A clinic cart has a storage cabinet with see-through amber walls. This is the flat wall on either long side.

Datum: the cabinet's rear edge, x forward; z up from the deck.
- Deck and top are 6 mm plates. The top's underside is at z = 560 and rests on posts, not on the walls.
- Slots, open at the plates' edges, are 10.6 mm wide and 5 mm deep: in both plates at x = 15 and 431, and in the deck alone at x = 231.
- Small clips, screwed to the plates' edges, close the slots from outside.
- A rounded corner wall begins at x = 449 and is bonded to this one edge to edge.
- The wall's outside lies flush with the plates' edges.
- Rooms and lamps may warm it by 20 K.
- 200 a year.

Tinted acrylic gives the colour and lets light through. Cut by laser from 5 mm sheet, it comes off with clear, smooth edges that need no polishing. The cut leaves stress in them, though, and glue or disinfectant could craze them, so the wall must be annealed for a few hours at 80 °C and cooled slowly before it is bonded to the corner. The thickness equals the slots' depth, so the wall ends up flush.

The wall needs no holes, where acrylic would crack first. It stands on the deck and is held by tabs 10 mm wide, three below and two above, in the plates' slots. They are 5.5 mm long, so they stay inside the 6 mm plates.

The body is 449 mm long and 559 mm high, 1 mm short of the top. Over 20 K it grows 559 × 0.00007 × 20 = 0.8 mm, so it never lifts the top off its posts. Lengthways, the 416 mm between the outer tabs grow 0.6 mm, which the 0.3 mm beside each tab takes up.

The part in CadQuery (millimetres):

```python
"""Amber side, drawn flat: x runs forward from the rear edge at -303, y runs up from the body's middle, 279.5 above the deck, and z is the thickness."""

import cadquery as cq

DECK_T = 6
AMBER_T = 5
AMBER_H = 560
AMBER_REAR = -303
AMBER_SPLIT = 146
TAB_W = 10
TAB_X = (-288, 128)
MIDDLE_TAB = -72

AMBER_PLAY, TAB_H = 1, DECK_T - 0.5  # the panels stand on the deck, and the top rests on the sawn posts alone
AMBER_BODY = AMBER_H - AMBER_PLAY


def tabbed_panel(start, end, tabs):
    """A flat amber panel about its middle height, with tabs above and below."""
    return (
        cq.Workplane("XY")
        .center((start + end) / 2, 0)
        .rect(end - start, AMBER_BODY)
        .extrude(AMBER_T)
        .union(
            cq.Workplane("XY")
            .pushPoints([(u, 0) for u in tabs])
            .rect(TAB_W, AMBER_BODY + 2 * TAB_H)
            .extrude(AMBER_T)
        )
        .union(
            cq.Workplane("XY")
            .center(MIDDLE_TAB, -(AMBER_BODY / 2 + TAB_H) / 2)
            .rect(TAB_W, AMBER_BODY / 2 + TAB_H)
            .extrude(AMBER_T)
        )
    )


result = tabbed_panel(AMBER_REAR, AMBER_SPLIT, TAB_X)
```
